A drone's cooling blower should breathe outside air only, not the warm air under the lid. Something has to close the space between the two. Datum: centre of the blower's top face, outlet toward -y.
- Blower top: 30 x 30 mm, its two corners at +y rounded by 12 mm, with an intake eye 19 mm across in the middle.
- Lid: flat underside 0.7 mm above the blower, with 2.4 mm vent holes spread over 28.3 x 16.2 mm about the datum.
- The lid comes down 2.5 mm forward of its place and slides back, and is taken off for service.
- Air is drawn at about 0.22 l/s. Outside air may reach 50 °C.
- 300 a year.

A gap of 0.7 mm that opens at each service calls for something soft that stays on one side. The seal is 1 mm foam, adhesive underneath, stuck to the blower and squeezed by 30 % when the lid is on. Laser cutting needs no die at 300 a year; the window is cut first, while the sheet still holds the piece.

The outline follows the blower's top. The window is 26 x 20 mm with 7 mm corners, so it clears the 19 mm eye all round and leaves a land at least 2 mm wide. The outermost column of vents on each side is about half covered by that land. These holes reach 14.15 mm from the middle and the foam ends at 15 mm, so beside them only 0.85 mm of it seals against the lid, and the seal must be stuck on flush with the blower's sides. A wider window would free those holes but leave too little foam to stand the lid's sliding.

The model, in build123d:

```python
"""Intake seal."""

from build123d import *

BLOWER = (30, 30, 4)
BLOWER_R = 12
SEAL_T, SEAL_WINDOW, SEAL_R = 1, (26, 20), 7  # foam between blower and lid, squeezed to 0.7, so that only outside air is drawn in


def blower_outline():
    with BuildSketch() as case:
        Rectangle(*BLOWER[:2])
        fillet(case.vertices().group_by(Axis.Y)[-1], BLOWER_R)
    return case.sketch


outline = blower_outline()
with BuildPart() as seal:
    with BuildSketch():
        add(outline)
        RectangleRounded(*SEAL_WINDOW, SEAL_R, mode=Mode.SUBTRACT)
    extrude(amount=SEAL_T)

result = seal.part
```
